A toothed belt, 9 mm wide, must not walk off the open end of a motor pulley in a robot's upper arm. The pulley measures 33.9 mm over its teeth, the belt's back runs at 37.4 mm diameter, and the flange at the pulley's other end is 38 mm across. The 14 mm shaft ends 0.5 mm inside the pulley's open face and has an M4 thread for an end screw, which must also hold the pulley on the shaft; a key carries the torque. A cover lies 5 mm beyond that face. The shaft turns at up to 6,000 rpm, and 400 of these end stops are needed each year.

If the pulley had both flanges in one piece, the endless belt could not slide on from the end. So the outer flange is a loose disc, fitted after the belt.

It is 38 mm across, like the flange opposite, and stands 0.3 mm above the belt's back. The shaft ends short of the pulley's face, so the M4 screw pulls the disc against the pulley and not against the shaft.

The disc is 3 mm thick. The countersink takes 2.3 mm of that and lets the screw head lie flush, which leaves 2 mm to the cover. A raised head would use up that gap.

Laser-cut 5052 sheet suits a flat round part with one hole: it needs no tool, and it is light on a fast shaft. The countersink follows as a second step.

CAD program (OpenSCAD, mm):

```openscad
// Pulley 5M 22 disc.

$fn = 96;
eps = 0.01;

clear = 4.5;
screw = 4;
land = 0.57;
disc_t = 3;
pulley_rim = 2;

pitch = 5;
teeth = 22;

function tip_radius(pitch, teeth) = teeth * pitch / (2 * PI) - land;

function rim_d(pitch, teeth) = round(2 * tip_radius(pitch, teeth) + 2 * pulley_rim);

// The countersink of an ISO 10642 screw, its mouth at z = 0.
module sunk(thread) {
    d = 2.24 * thread + 0.2;
    depth = (d - clear) / 2;
    translate([0, 0, -depth])
        cylinder(h = depth + eps, r1 = clear / 2, r2 = d / 2 + eps);
}

module pulley_disc(pitch, teeth) {
    difference() {
        cylinder(h = disc_t, d = rim_d(pitch, teeth));
        translate([0, 0, -eps])
            cylinder(h = disc_t + 2 * eps, d = clear);
        translate([0, 0, disc_t])
            sunk(screw);
    }
}

pulley_disc(pitch, teeth);
```
